- When a 32.5 kg battery is pulled out sideways, one runner under each end of it bridges the way from the battery tray to a folding flap.
- Datum: outer face of the tray's mild-steel leg; heights from the battery's underside.
- The battery's end lies 226 mm in front of or behind the drive axle's centre line. The flap takes the space inside 214 mm, and a frame post begins at 247 mm.
- A closed door stands 73 mm out from the datum.
- The flap turns on an M8 screw 36 mm out and 10 mm down. Its tail pushes up against the head of a second M8 screw, 11 mm out and 7.5 mm down.
- Load: half a battery, 160 N, resting 149 mm out. That is 880 N down at the pivot and 720 N up at the stop.
- Four a year.

This is a short cantilever with two threads in it, so a piece of 20 × 12 mm flat bar is enough. It stands on edge and is welded to the leg, both in S235. At 71 mm long it ends 2 mm inside the closed door. The 12 mm width fills the strip from 214 to 226 mm, under the battery's end.

Both M8 threads go right through the 12 mm. The weakest section is at the stop's thread, which lies nearer the top edge. The moment there is 880 N × 25 mm = 22 N m, and the stress about 40 MPa, far below yield.

The model, in build123d:

```python
"""Battery runner. X points up and Z outward; the origin lies on the leg's outer face, 10 mm below the battery's underside."""

from functools import cache
from types import SimpleNamespace as Sizes
from build123d import *

BOX = Sizes(x=272, y=233, top=630, t=3, strap_z=605, strap_y=(-10, 10))  # x: the leg's outer face, from the robot's middle
RUNNER = Sizes(y=220, w=12, h=20, end=343)
FLAP = Sizes(x=308, t=8, hole=8.4, reach=180, nose=(10, 20), stop=(-25, 2.5), tail=30)
PY = (0, 1, 0)
LOW = (Align.CENTER, Align.CENTER, Align.MIN)
HOLES = []


def boss(points, way, d, length, mode=Mode.ADD):
    with Locations(*[Plane(p, z_dir=way) for p in points]):
        Cylinder(d / 2, length, align=LOW, mode=mode)


def drill(points, way, d, depth, **more):
    """Holes along way. m: threaded; sunk: the diameter of a countersink; reamed: a fit."""
    HOLES.extend(Sizes(**{"at": Vector(p), "way": Vector(way), "d": d, "depth": depth, "m": 0, "sunk": 0, "reamed": False, "thread": 0} | more) for p in points)
    boss(points, way, d, depth, Mode.SUBTRACT)


def tap_through(points, way, m, depth):
    drill(points, way, m, depth, m=m)


@cache
def make_battery_runner():
    with BuildPart() as part:
        Box(RUNNER.h, RUNNER.w, RUNNER.end - BOX.x, align=LOW)
        tap_through([(up, -RUNNER.w / 2, FLAP.x + out - BOX.x) for out, up in ((0, 0), FLAP.stop)], PY, 8, RUNNER.w)
    return part.part


result = make_battery_runner()
```
